Design the housing that carries and drives one end of a tilting machine-tool cradle. Take the tilt axis at the housing's cradle-side face as datum. A clamp drum with a 220 mm spigot and 262 mm flange enters there, followed by a 210 × 25 mm crossed roller bearing ending 77 mm in. Behind it turns a 249 mm worm wheel. Its worm crosses 102 mm in and 141.3 mm below the axis, in 50 mm cartridges whose flanges seat 140 mm in front of the axis and 150 mm behind. A seal flange, 278 mm across with a 252 mm spigot, closes the wheel's chamber from the far side and seats 149 mm in. A gear case bolts to the front.

The base's top is 198 mm below the axis, with M16 bolts from beneath at 42 and 174 mm in, 95 mm forward and 122 mm back. The bearing takes 12 kN and the drum 750 N m. Oil, valves, terminals and cable sockets need room, under flood coolant. We build 150 a year.

Oil, wiring and three sets of bearings must share one stiff body, so I choose cast iron, sand cast with cores. At 150 a year the pattern pays, and the cores form the wheel chamber, sump and wiring room without welded seams.

The body is 207 mm along the axis, 395 mm deep and 358 mm high. The seats step down from the cradle side, 264, 220, 210 and 190 mm, so drum and bearing seats can be ground from one side and stay in line. The bearing rests on the last step. Its 12 kN spreads to 12,000/(210 × 25) = 2.3 MPa.

The worm's two 50 mm bores face each other across the sump, whose floor is 23 mm thick. A room 103 mm deep at the rear takes valves and terminals. It is walled off from the oil except at the worm's rear bore, where the cartridge needs an O-ring. Windows in its roof lead to the cable sockets.

CAD program (CadQuery, mm):

```python
"""Drive housing.

The brief's datum, the tilt axis at the cradle-side face, lies at x = 258, y = 0, z = 365.
x runs along the axis away from the cradle, y to the rear, z up.
The stack is measured from the outer face of the drum's flange, at x = 253: its z points to the cradle, its x up.
"""

import math
import cadquery as cq

X, Y, Z = cq.Vector(1, 0, 0), cq.Vector(0, 1, 0), cq.Vector(0, 0, 1)


def polar(radius, angle, about=(0, 0)):
    return about[0] + radius * math.cos(math.radians(angle)), about[1] + radius * math.sin(math.radians(angle))


def circle(diameter, count, first=0, about=(0, 0)):
    return [polar(diameter / 2, first + 360 * k / count, about) for k in range(count)]


def grid(firsts, seconds):
    return [(a, b) for a in firsts for b in seconds]


def inset(span, by):
    return span[0] + by, span[1] - by


def about(middle, half):
    return middle - half, middle + half


def oblong(first, second):
    return [(first[0], second[0]), (first[1], second[0]), (first[1], second[1]), (first[0], second[1])]


AXIS_Z = 365
CORE_R = 4  # corners of the cored pockets
SHEET = 2.5  # thin covers and guards
PITCH = {3: 0.5, 4: 0.7, 5: 0.8, 6: 1, 8: 1.25, 10: 1.5, 12: 1.75, 16: 2}
BASE_H = 167
WELL_X = (-369, 258)  # the gap in the base under the cradle; this housing starts where it ends
EYE_DEPTH = 29
EYE_BOSS_W = 40
RISER_X, RISER_Y = (296, 436), (178, 240)  # cable way from the base up into the wiring room
HOUSING_BOLTS = grid((300, 432), (-95, 122))
HOUSING_DOWELS, DOWEL_SLIP = [(285, 10), (440, 10)], 0.05  # tight in one piece, reamed over size in the other
NOSE_Z = 8
NOSE_RECESS = 5
BEARING_OD = 210
BEARING_W = 25
BEARING_Z = -57
DRUM_FLANGE_D, DRUM_FLANGE_T, DRUM_D = 262, 12, 220
DRUM_OIL_Z = (-18.5, -50.5)
DRUM_SCREWS = circle(240, 8, 22.5)
OIL_PORT_Z = sum(DRUM_OIL_Z) / 2
PINCH = 0.02  # left under a flange so that it bears on the bearing's ring; ground to suit each bearing as measured
LEDGE_D, LEDGE_Z = 190, -92  # under the bearing
CHAMBER_D, CHAMBER_CAST_D = 252, 260  # room for the wheel
FLANGE_Z = -154
FLANGE_SPIGOT = 10
FLANGE_RECESS_D, FLANGE_SCREWS = 286, circle(265, 8, 22.5)
WORM_MODULE = 3
WORM_PITCH_D = 42
WHEEL_TEETH = 80
LEAD_ANGLE = math.degrees(math.asin(WORM_MODULE / WORM_PITCH_D))
WHEEL_PITCH_D = WHEEL_TEETH * WORM_MODULE / math.cos(math.radians(LEAD_ANGLE))
WORM_CENTRES = (WHEEL_PITCH_D + WORM_PITCH_D) / 2
WORM_AT = (-WORM_CENTRES, -107)  # x and z in the stack
WORM_BORE = 50
WORM_FLANGE_D = 80
WORM_FLANGE_PCD = 65
WORM_CORE_D = WORM_BORE - 6
SPOT = 2


class Drive:
    """One axis's gearing in its stack. front, rear: how far the worm's two seats lie from the axis."""

    def __init__(self, front, rear, worm_room):
        self.front, self.rear, self.worm_room = front, rear, worm_room


TILT = Drive(140, 150, (-85, 105))
DRIVE_CHEEK_X = (213, 250)
HOUSING_X, HOUSING_Y, HOUSING_TOP = (WELL_X[1], 465), (-TILT.front, 255), 525
CASE_TOP, BEVEL_Y = 472, -92
HOUSING_SECTION = [(HOUSING_Y[0], BASE_H), (HOUSING_Y[1], BASE_H), (HOUSING_Y[1], HOUSING_TOP), (BEVEL_Y, HOUSING_TOP), (HOUSING_Y[0], CASE_TOP)]
SUMP_X, SUMP_Z = (324, 388), (190, 236)
CORNERS = [oblong((36, 132), (36, 140)), [(-36, 36), (-36, 140), (-84, 140), (-112, 110), (-112, 36)], oblong((-112, 132), (-154, -50))]  # cored, in y and z from the axis
CORNER_RINGS = [((288, SUMP_X[1]), 129), ((SUMP_X[1], 444), 152)]  # x, and the radius of what stays round the bores
WIRING_X, WIRING_Z = (274, 449), (181, 509)  # room behind the rear cover
GUARD_WAY_Y, GUARD_WAY_Z = (176, 238), (290, 400)
NOTCH_HALF = 45
HOUSING_DRAIN = (-56, 207)
CABLE_PLATE_X = (319, 407)
CABLE_PLATE_Y = 180
CABLE_PLATE_SCREWS = grid((-32, 32), (-32, 32))
HOUSING_EYES, HOUSING_EYE_BOSS_Z, EYE_THROUGH, HOUSING_PLUGS = [(405, 113), (424, -55)], 484, 37, [(315, 95), (328, 108), (330, -43), (271, 243)]
INLET_X, INLET_Y = (340, 382), 238  # air and signals
FILLER_X, FILLER_Y, FILLER_D = (340, 404), (-56, 56), 36
HOOD_LIP_X, HOOD_SCREWS = 451, grid((458,), range(-78, 245, 53))
POINTER_TAB = 16
CASE_SCREWS = [(294, 200), (294, 300), (294, 438), (390, 438), (442, 200), (430, 262)]
CASE_DOWELS = [(294, 250), (442, 231)]
CASE_LINK = (308, 269)
CASE_LINK_D = 20
REAR_COVER_SCREWS = grid((266, 457), (174, 288, 402, 498)) + grid((361,), (174, 517))
VALVES, VALVE_SCREWS = [(350, 300), (350, 385)], [(-17.5, 9), (17.5, 9)]
STRIP_AT, STRIP_SCREWS = (362, 474), [(-58, 0), (58, 0)]
EARTH_SCREWS = grid((340, 428), (494,))  # one for each power socket
TILT_STACK = cq.Plane(cq.Vector(DRIVE_CHEEK_X[1] + NOSE_Z - NOSE_RECESS, 0, AXIS_Z), Z, -X)


class Holes:
    """Like holes. kind: drill, flat (flat bottom), tap, ream or bore; out points out of the metal."""

    def __init__(self, name, kind, points, out, d, depth, pitch=0):
        self.name, self.kind, self.points, self.out = name, kind, points, out
        self.d, self.depth, self.pitch = d, depth, pitch

    @property
    def lead(self):
        return self.pitch or PITCH[self.d]

    @property
    def pilot(self):
        """Diameter and depth of what is drilled first."""
        if self.kind == "tap":
            return round(self.d - self.lead, 1), self.depth + 3 * self.lead
        return {"ream": (round(20 * self.d - 3) / 20, self.depth + 1.5), "bore": (self.d - 0.5, self.depth)}.get(self.kind, (self.d, self.depth))

    def section(self):
        r, (core, deep) = self.d / 2, self.pilot
        point = [(core / 2, -deep), (0, -deep - core / 2 * math.tan(math.radians(20)))]
        mouth = [(r + 0.5, 0), (r, -0.5)]
        return [(0, 0)] + {
            "drill": [(r, 0), *point],
            "flat": [(r, 0), (r, -deep), (0, -deep)],
            "tap": [(r, 0), (r, -self.depth), (core / 2, -self.depth), *point],
            "ream": [*mouth, (r, -deep), *point],
            "bore": [*mouth, (r, -deep), (0, -deep)],
        }[self.kind]

    def moved(self, place):
        points = [place.toWorldCoords(p) for p in self.points]
        out = place.toWorldCoords(self.out) - place.origin
        return Holes(self.name, self.kind, points, out, self.d, self.depth, self.pitch)

    def seats(self):
        return [cq.Plane(cq.Vector(p), normal=self.out) for p in self.points]


def on_x(x, spots):
    return [(x, y, z) for y, z in spots]


def on_y(y, spots):
    return [(x, y, z) for x, z in spots]


def on_z(z, spots):
    return [(x, y, z) for x, y in spots]


def turn(section, place):
    """A section in r and z, turned about the z of the place."""
    body = cq.Workplane("XZ").polyline(section).close().revolve(360, (0, 0), (0, 1))
    return body.val().moved(cq.Location(place))


def prism(points, axis, span, radius=0):
    """An outline in (y, z), (x, z) or (x, y), drawn out along X, Y or Z over the span; the radius rounds its corners."""
    plane, way = {"X": ("YZ", 1), "Y": ("XZ", -1), "Z": ("XY", 1)}[axis]
    body = cq.Workplane(plane).workplane(offset=way * span[0]).polyline(points).close().extrude(way * (span[1] - span[0]))
    return body.edges(f"|{axis}").fillet(radius) if radius else body


def cut_holes(body, sets):
    for holes in sets:
        section = holes.section()
        body = body.cut(cq.Compound.makeCompound([turn(section, place) for place in holes.seats()]))
    return body


MAIN_BORES = [(DRUM_FLANGE_D + 2, -DRUM_FLANGE_T - PINCH), (DRUM_D, BEARING_Z - 0.5), (BEARING_OD, BEARING_Z - BEARING_W), (LEDGE_D, LEDGE_Z - 1)]  # diameter, floor
SPIGOT_Z = FLANGE_Z + FLANGE_SPIGOT + 7


def stepped(bores, top):
    """The section of the seats for drum and bearing, with their lead-ins."""
    points = [(0, top)]
    for k, (d, floor) in enumerate(bores):
        r = d / 2
        points += [(r + 1, top), (r, top - 1)] if k in (1, 2) else [(r, top)]
        points.append((r, floor))
        top = floor
    return points + [(0, top)]


def chamber(back):
    """The wheel's room, the seal flange's seat, and its recess out to the housing's back."""
    seat, r = FLANGE_Z, CHAMBER_D / 2
    mouth = [(r, seat + 1), (r + 1, seat)]
    return [(0, LEDGE_Z), (CHAMBER_CAST_D / 2, LEDGE_Z), (CHAMBER_CAST_D / 2, SPIGOT_Z), (r, SPIGOT_Z), *mouth, (FLANGE_RECESS_D / 2, seat), (FLANGE_RECESS_D / 2, back), (0, back)]


def round_pockets(corners, radius, span):
    """Pockets in the corners beside a bore: what is left of each outline outside the radius."""
    length = span[1] - span[0]
    pockets = cq.Workplane("YZ", origin=(span[0], 0, AXIS_Z))
    for corner in corners:
        pockets = pockets.polyline(corner).close()
    pockets = pockets.offset2D(-CORE_R).extrude(length)
    bore = cq.Workplane("YZ", origin=(span[0], 0, AXIS_Z)).circle(radius + CORE_R).extrude(length)
    return pockets.cut(bore).faces(">X").wires().toPending().offset2D(CORE_R).extrude(-length, combine=False)


def worm_holes(drive):
    """In a stack's housing: the screws of drum and seal flange, and the worm's two seats."""
    screws = circle(WORM_FLANGE_PCD, 4, 45, WORM_AT)
    return [
        Holes("clamp drum", "tap", on_z(MAIN_BORES[0][1], DRUM_SCREWS), Z, 8, 17),
        Holes("seal flange", "tap", on_z(FLANGE_Z, FLANGE_SCREWS), -Z, 6, 12),
        Holes("worm sleeve", "bore", on_y(-drive.front, [WORM_AT]), -Y, WORM_BORE, drive.front + drive.worm_room[0] + 3),
        Holes("worm sleeve screws", "tap", on_y(-drive.front, screws), -Y, 6, 21),
        Holes("worm end cap", "bore", on_y(drive.rear, [WORM_AT]), Y, WORM_BORE, drive.rear - drive.worm_room[1] + 3),
        Holes("worm end cap screws", "tap", on_y(drive.rear, screws), Y, 6, 14),
    ]


def port(name, point, out, reach, way_d=5):
    """A port M10 x 1, and the oil way behind it."""
    return [Holes(name, "tap", [point], out, 10, 10, 1), Holes(name, "drill", [point], out, way_d, reach)]


def in_world(at):
    """A spot of the tilt stack's x and z, as x and z of the product."""
    point = TILT_STACK.toWorldCoords((at[0], 0, at[1]))
    return point.x, point.z


TILT_WORM_AT, TILT_PORT_X, FLANGE_SEAT_X = in_world(WORM_AT), in_world((0, OIL_PORT_Z))[0], in_world((0, FLANGE_Z))[0]
WIRING_Y = TILT.rear + SPOT
FILLER_SCREWS = grid(inset(FILLER_X, 8), inset(FILLER_Y, 8))
POINTER_SCREW = (HOUSING_X[0] + POINTER_TAB - 6, 0)
PLATE_SPOTS = [(x + a, CABLE_PLATE_Y + b) for x in CABLE_PLATE_X for a, b in CABLE_PLATE_SCREWS]
VALVE_SPOTS = [(x + a, z - b) for x, z in VALVES for a, b in VALVE_SCREWS]
STRIP_SPOTS = [(STRIP_AT[0] + a, STRIP_AT[1] + b) for a, b in STRIP_SCREWS]
SOCKET_WINDOWS = [oblong(about(x, 37), about(CABLE_PLATE_Y, 20)) for x in CABLE_PLATE_X]
DRAIN_SEAT = 8
HOUSING_HOLES = [
    *[h.moved(TILT_STACK) for h in worm_holes(TILT)],
    Holes("base", "tap", on_z(BASE_H, HOUSING_BOLTS), -Z, 16, 28),
    Holes("base dowels", "ream", on_z(BASE_H, HOUSING_DOWELS), -Z, 12 + DOWEL_SLIP, 16),
    Holes("gear case", "tap", on_y(HOUSING_Y[0], CASE_SCREWS), -Y, 10, 17),
    Holes("gear case dowels", "ream", on_y(HOUSING_Y[0], CASE_DOWELS), -Y, 10, 12),
    Holes("oil link", "drill", on_y(HOUSING_Y[0], [CASE_LINK]), -Y, CASE_LINK_D, 30),
    Holes("cable plates", "tap", on_z(HOUSING_TOP, PLATE_SPOTS), Z, 6, 11),
    Holes("inlets", "tap", on_z(HOUSING_TOP, grid(INLET_X, (INLET_Y,))), Z, 16, 19, 1.5),
    Holes("oil filler", "flat", [(sum(FILLER_X) / 2, 0, HOUSING_TOP)], Z, FILLER_D, 36),
    Holes("filler cover", "tap", on_z(HOUSING_TOP, FILLER_SCREWS), Z, 5, 10),
    *[Holes("lifting eyes", "tap", on_z(HOUSING_TOP, [at]), Z, 16, depth) for at, depth in zip(HOUSING_EYES, (EYE_DEPTH, EYE_THROUGH))],
    Holes("spare bracket", "tap", on_z(HOUSING_TOP, HOUSING_PLUGS), Z, 6, 12),
    Holes("hood", "tap", on_z(HOUSING_TOP - SHEET, HOOD_SCREWS), Z, 5, 9),
    Holes("pointer", "tap", on_z(HOUSING_TOP, [POINTER_SCREW]), Z, 4, 9),
    *port("bleed port", (TILT_PORT_X, 0, HOUSING_TOP), Z, HOUSING_TOP - AXIS_Z - DRUM_D / 2 + 1),
    Holes("clamp port seat", "flat", [(TILT_PORT_X, WIRING_Y, AXIS_Z)], Y, 24, SPOT),
    *port("clamp port", (TILT_PORT_X, TILT.rear, AXIS_Z), Y, TILT.rear - DRUM_D / 2 + 1),
    Holes("valves", "tap", on_y(WIRING_Y, VALVE_SPOTS), Y, 3, 9),
    Holes("terminal strip", "tap", on_y(WIRING_Y, STRIP_SPOTS), Y, 4, 9),
    Holes("rear cover", "tap", on_y(HOUSING_Y[1], REAR_COVER_SCREWS), Y, 5, 10),
    Holes("drain seat", "flat", on_x(HOUSING_X[0], [HOUSING_DRAIN]), -X, 26, DRAIN_SEAT),
    Holes("drain", "tap", on_x(HOUSING_X[0] + DRAIN_SEAT, [HOUSING_DRAIN]), -X, 16, 14, 1.5),
    Holes("drain", "drill", on_x(HOUSING_X[0] + DRAIN_SEAT, [HOUSING_DRAIN]), -X, 9, SUMP_X[0] - HOUSING_X[0]),
]
EARTH_HOLES = Holes("earth", "tap", on_y(WIRING_Y, EARTH_SCREWS), Y, 5, 9)
NOTCH = [(HOUSING_Y[0] - 25, AXIS_Z - NOTCH_HALF), (0, AXIS_Z - NOTCH_HALF), (0, AXIS_Z + NOTCH_HALF), (HOUSING_Y[0] - 25, AXIS_Z + NOTCH_HALF)]


def along_worm(d, span):
    """A cylinder about the worm's axis, over a span of y."""
    return cq.Workplane("XZ", origin=(TILT_WORM_AT[0], span[0], TILT_WORM_AT[1])).circle(d / 2).extrude(span[0] - span[1])


def housing_rooms():
    """The main core: spindle bores, wheel chamber, oil sump and the corners round them."""
    ledge = in_world((0, LEDGE_Z))[0]
    rooms = round_pockets(CORNERS, CHAMBER_D / 2 - 8, (ledge, SUMP_X[1]))
    for span, radius in CORNER_RINGS:
        rooms = rooms.union(round_pockets(CORNERS, radius, span))
    for span in ((HOUSING_Y[0], TILT.worm_room[0]), (TILT.worm_room[1], HOUSING_Y[1])):
        rooms = rooms.cut(along_worm(WORM_FLANGE_D + 4, span))
    eye_x, eye_y = HOUSING_EYES[0]
    eye_boss = oblong(about(eye_x, EYE_BOSS_W / 2), (eye_y - EYE_BOSS_W / 2, WIRING_Y))
    return (
        rooms.cut(prism(eye_boss, "Z", (HOUSING_EYE_BOSS_Z, HOUSING_TOP), 10))
        .union(along_worm(WORM_CORE_D, (-TILT.front, WIRING_Y + 1)))
        .union(turn(stepped(MAIN_BORES, 0), TILT_STACK))
        .union(turn(chamber(TILT_STACK.origin.x - HOUSING_X[1]), TILT_STACK))
        .union(prism(oblong(SUMP_X, (SUMP_Z[0], SUMP_Z[1] + 16)), "Y", TILT.worm_room, 10))
        .union(prism(oblong((ledge, SUMP_X[1]), (SUMP_Z[1], SUMP_Z[1] + 70)), "Y", TILT.worm_room, 6))
    )


def wiring_room():
    room = prism(oblong(WIRING_X, WIRING_Z), "Y", (WIRING_Y, HOUSING_Y[1]), 10)
    room = room.union(prism(oblong(RISER_X, RISER_Y), "Z", (BASE_H, WIRING_Z[0] + 1), 10))
    for window in SOCKET_WINDOWS:
        room = room.union(prism(window, "Z", (WIRING_Z[1] - 2, HOUSING_TOP), 11))
    return room


housing = (
    prism(HOUSING_SECTION, "X", HOUSING_X)
    .cut(housing_rooms())
    .cut(wiring_room())
    .cut(prism(NOTCH, "X", (FLANGE_SEAT_X, HOUSING_X[1])))
    .cut(prism(oblong(GUARD_WAY_Y, GUARD_WAY_Z), "X", (WIRING_X[1] - 1, HOUSING_X[1]), 12))
    .cut(prism(oblong((HOOD_LIP_X - 0.3, HOUSING_X[1]), HOUSING_Y), "Z", (HOUSING_TOP - SHEET, HOUSING_TOP)))
    .cut(along_worm(WORM_FLANGE_D + 2, (TILT.rear, WIRING_Y)))
)

result = cut_holes(housing, [*HOUSING_HOLES, EARTH_HOLES])
```
